Background: the clean-water tank of a floor scrubber is filled by hose through its nearly upright side wall. The opening needs a threaded neck.

What it must do:
- Sit in a 36 mm hole in the tank's wall. The wall is HDPE, 5 mm thick and practically flat there. The joint must not leak or loosen in years of rental.
- Take a screw cap with an M36 x 2 thread, 11 mm deep and 50 across. The cap closes on the neck's end face and needs to clear whatever surrounds the neck's root.
- Let a filling nozzle of up to 25 mm in.
- Carry 50 N of hose at its outer end.
- With the cap on, stay within 40 mm of the wall, so that nothing catches in an aisle. The cap's top is 3 mm thick.

The tank holds water with detergent. Yearly need: 300.

HDPE hardly takes glue, but it welds to itself. So the neck is HDPE too, and is spin-welded into the wall. At 300 a year it is turned from rod, with the spigot in a second chucking.

The spigot is 36 across and 6 long, so it passes the wall. A flange, 44 across and 8 thick, lies on the outside and adds a ring of weld round the hole.

The thread starts 11 mm from the wall, after a 3 mm relief where the tool runs out, and ends at 20 mm. There the cap's floor meets the end face while its rim is still 1 mm off the flange. The cap's top ends 23 mm from the wall.

A 28 mm bore admits the nozzle. The thinnest wall is 2.4 mm, at the relief; 50 N at the end stresses it by less than 1 MPa.

The model, in build123d:

```python
"""Filler neck."""

from build123d import *

FILLER_D = 40


def outline(points, radius=0):
    """A face with straight sides; radius is one number, or one for each corner."""
    radii = radius if isinstance(radius, (list, tuple)) else [radius] * len(points)
    with BuildSketch() as sketch:
        Polygon(*(points if Wire.make_polygon(points).is_closed and area(points) > 0 else points[::-1]), align=None)
        for point, r in zip(points, radii):
            if r:
                fillet(sketch.vertices().sort_by_distance((*point, 0))[0], r)
    return sketch.sketch


def area(points):
    return sum(a[0] * b[1] - b[0] * a[1] for a, b in zip(points, [*points[1:], points[0]])) / 2


def section(points, radius=0):
    """Half the section of a round piece, as r and z."""
    return Plane.XZ * outline(points, radius)


bore, spigot, out = FILLER_D / 2 - 6, FILLER_D / 2 - 2, FILLER_D / 2
with BuildPart() as neck:  # spin-welded into the wall; M36 x 2 for the cap
    revolve(section([(bore, -6), (spigot - 0.6, -6), (spigot, -5.4), (spigot, 0), (out + 2, 0), (out + 2, 8), (spigot - 1.6, 8), (spigot - 1.6, 11), (spigot, 11), (spigot, 18.5), (spigot - 1.5, 20), (bore, 20)]), Axis.Z)

result = neck.part
```
